This shell carries a 110 kV bushing above the flat cover of an outdoor oil-filled transformer, on an axis that leans 5 degrees forward. From the point where that axis meets the cover, the shell must surround a 490 mm hole in the cover and carry a steel top plate, 550 mm across, whose underside is 404 mm up the axis; inside it hangs a support ring 410 mm across, a 22 mm gas vent in the top plate must open into it 241 mm from the axis on the uphill side, and lifting eyes begin 298 mm to the left and right. A line pulls sideways with 625 N at 2,151 mm up the axis, the oil is filled under full vacuum, and we build 40 a year.

The gas vent sets the diameter. Its outer edge is 241 + 11 = 252 mm from the axis, and a shell of 525 mm with a 6 mm wall has an inner radius of 256.5 mm. The vent therefore opens right beside the wall, at the highest point, where gas collects. The shell also clears the 490 mm hole, and the top plate overhangs it by 12.5 mm, which leaves a ledge for a fillet weld.

The lean is cut into the foot, so the top stays square to the bushing. The shell is 427 mm long at the rear and 381 mm at the front.

The line's pull hardly loads the wall: 625 N × 2.15 m = 1.34 kN m at the foot, and 1,340,000 / (π × 259.5² × 6) is about 1 MPa.

The blank is laser cut from S235 plate, rolled, seam welded and faced on the mitre, and painted after welding.

The model, in CadQuery:

```python
"""Middle turret."""

import math

import cadquery as cq

LEAN_FORWARD = 5
TURRET_D = 525
TURRET_WALL = 6
TURRET_H = 404
diameter = TURRET_D
wall = TURRET_WALL
length = TURRET_H
mitre = LEAN_FORWARD

below = diameter if mitre else 0
part = (
    cq.Workplane("XY", origin=(0, 0, -below))
    .circle(diameter / 2)
    .circle(diameter / 2 - wall)
    .extrude(length + below)
)
if mitre:
    rise = diameter * math.tan(math.radians(mitre))
    waste = (
        cq.Workplane("XZ")
        .polyline(
            [
                (-diameter, rise),
                (diameter, -rise),
                (diameter, -2 * below),
                (-diameter, -2 * below),
            ]
        )
        .close()
        .extrude(diameter, both=True)
    )
    part = part.cut(waste)

result = part
```
